- Carries the lower run of a cable chain behind the beam of a traverse robot.
- Chain: 54 mm wide, 35 mm high. Its fixed end link is held by two M4 screws, 22 mm apart across the chain. Their midpoint is the datum.
- From there the chain lies flat for up to 895 mm.
- Supports: two level steel arms, each 50 mm wide, centred 130 and 780 mm from the datum. They reach 45 mm past the chain's centreline on the side away from the beam and can be tapped.
- Load: about 11 N per metre of filled chain, rolling to and fro.
- Indoor air with oil mist; the tray is in plain sight.
- Yearly need: 300.

A flat strip of this sheet would sag about 5 mm between arms 650 mm apart. Two upturned sides, 30 mm high, stiffen it and keep the chain from wandering off.

The tray is 1.9 mm DC01, laser-cut, countersunk, bent twice and powder coated. It is 950 mm long: 25 mm behind the chain's screws and 30 mm past the last point where the chain lies flat.

The channel is off centre. On the beam side the chain has 5 mm of room; on the other it has 17 mm. The screws to the arms sit in that wider strip, 33 mm from the centreline. That alone does not keep the chain off their heads: button heads, 7.6 mm wide, would begin only 2 mm from the chain, which can drift 17 mm that way and ride up on them. The four arm holes are therefore countersunk to 9 mm for M4 x 8 countersunk screws, whose heads lie flush. These heads are 2.5 mm deep and reach 0.6 mm below the sheet, so the arms' designer is asked to countersink the tapped holes to 6 mm. Lock washers don't fit under such heads; threadlocker secures the screws instead.

The sheet is too thin for a useful M4 thread. The end link's screws therefore pass through plain holes into nuts underneath.

The model, in build123d:

```python
"""Traverse tray.

Origin: midway along the tray, on the chain's centreline and the sheet's underside; the brief's datum is at z = -450.
x points away from the beam, y up, and z along the chain from its fixed end.
"""

from collections import namedtuple
from build123d import *

DOWN = (0, 0, -1)
RIGHT = (1, 0, 0)
BACK = (0, 1, 0)
FRONT = (0, -1, 0)
BOTH = (-1, 1)
CLEARANCE = {3: 3.4, 4: 4.5, 5: 5.5, 6: 6.6, 8: 9, 10: 11, 16: 17.5}
SINK_D = 9  # ISO 10642 M4
Screws = namedtuple("Screws", "kind d length way points washer", defaults=[False])  # points: where the heads bear; way: where the shanks point


def frontal(x=0, y=0, z=0):
    """Seat of a piece that is sketched in x and z."""
    return Plane((x, y, z), RIGHT, FRONT)


def lateral(x=0, y=0, z=0):
    """Seat of a piece that is sketched in y and z."""
    return Plane((x, y, z), BACK, RIGHT)


def row(middle, pitch, count):
    return [middle + pitch * (k - (count - 1) / 2) for k in range(count)]


SHEET = 1.9
WEB = 4.76
Chain = namedtuple("Chain", "name pitch height width side pin end screw_at screw_span")
BIG = Chain("Wide chain", 46, 35, 54, 7, 10, 40, 30, 22)
CHAIN_BAR = 3
CHAIN_LIFT = 0.5
BEAM_Z = 390
TRAY_X, TRAY_Y, TRAY_SIDES, TRAY_H, TRAY_ARM_X = (695, 1645), 232, (-34, 46), 30, (850, 1500)
TRAY_FLOOR = BEAM_Z + WEB + SHEET
CHAIN_ROOT_X = 750
TRAY_AT = lateral(sum(TRAY_X) / 2, TRAY_Y, BEAM_Z + WEB)
TRAY_SCREWS = Screws("Sunk", 4, 8, DOWN, [(x + 14 * s, TRAY_Y + 33, TRAY_FLOOR) for x in TRAY_ARM_X for s in BOTH])
TRAVERSE_ROOT = frontal(CHAIN_ROOT_X, TRAY_Y, TRAY_FLOOR + BIG.height / 2 + CHAIN_LIFT)


def end_screws(chain, seat, way):
    """The two screws of a chain's root link (way -1) or tip link (way 1); in the thin trays they take nuts."""
    floor = CHAIN_BAR - chain.height / 2
    return Screws("Button", 4, 12 if (chain, way) == (BIG, -1) else 8, tuple(-seat.y_dir), [tuple(seat.from_local_coords((way * chain.screw_at, floor, z))) for z in row(0, chain.screw_span, 2)])


def outline(*corners, mode=Mode.ADD):
    """A polygon in the open sketch; a third number rounds that corner."""
    face = Face(Wire.make_polygon([c[:2] for c in corners]))
    for x, y, radius in (c for c in corners if len(c) == 3):
        face = face.fillet_2d(radius, [face.vertices().sort_by_distance((x, y, 0))[0]])
    add(face, mode=mode)


def folded(thickness, *corners, radius=None):
    """The section of a bent strip, lying left of the line through the corners; the usual inside radius is one thickness."""
    radius = radius or thickness
    line = [Vector(c) for c in corners]
    ways = [(b - a).normalized() for a, b in zip(line, line[1:])]
    near, far = [], []
    for point, before, after in zip(line, ways[:1] + ways, ways + ways[-1:]):
        mitre = Vector(-(before + after).Y, (before + after).X) * (thickness / (1 + before.dot(after)))
        turn = before.cross(after).Z
        radii = [(), ()] if abs(turn) < 1e-6 else [(radius + thickness,), (radius,)][::1 if turn > 0 else -1]
        near.append((point.X, point.Y, *radii[0]))
        far.append(((point + mitre).X, (point + mitre).Y, *radii[1]))
    outline(*near, *far[::-1])


def thick(thickness, mode=Mode.ADD):
    """Extrudes the last sketch evenly to both sides."""
    extrude(amount=thickness / 2, both=True, mode=mode)


def boss(d, length, way, *starts, mode=Mode.ADD):
    with Locations(*[Plane(start, z_dir=way) for start in starts]):
        Cylinder(d / 2, length, align=(Align.CENTER, Align.CENTER, Align.MIN), mode=mode)


def bore(d, depth, way, *starts):
    boss(d, depth, way, *starts, mode=Mode.SUBTRACT)


def seen_from(seat, screws):
    """Way and head points of a set of screws, in the coordinates of the piece on that seat."""
    return seat.to_local_coords(seat.origin + Vector(screws.way)), [seat.to_local_coords(Vector(p)) for p in screws.points]


def clear(seat, *sets):
    for screws in sets:
        way, heads = seen_from(seat, screws)
        bore(CLEARANCE[screws.d], screws.length, way, *heads)


def countersink(seat, screws):
    way, heads = seen_from(seat, screws)
    with Locations(*[Plane(head, z_dir=-way) for head in heads]):
        CounterSinkHole(CLEARANCE[screws.d] / 2, SINK_D / 2, screws.length, 90)


with BuildPart() as tray:
    with BuildSketch():
        folded(SHEET, (TRAY_SIDES[0], TRAY_H), (TRAY_SIDES[0], 0), (TRAY_SIDES[1], 0), (TRAY_SIDES[1], TRAY_H))
    thick(TRAY_X[1] - TRAY_X[0])
    countersink(TRAY_AT, TRAY_SCREWS)  # flush, as the chain can drift over them
    clear(TRAY_AT, end_screws(BIG, TRAVERSE_ROOT, -1))

result = tray.part
```
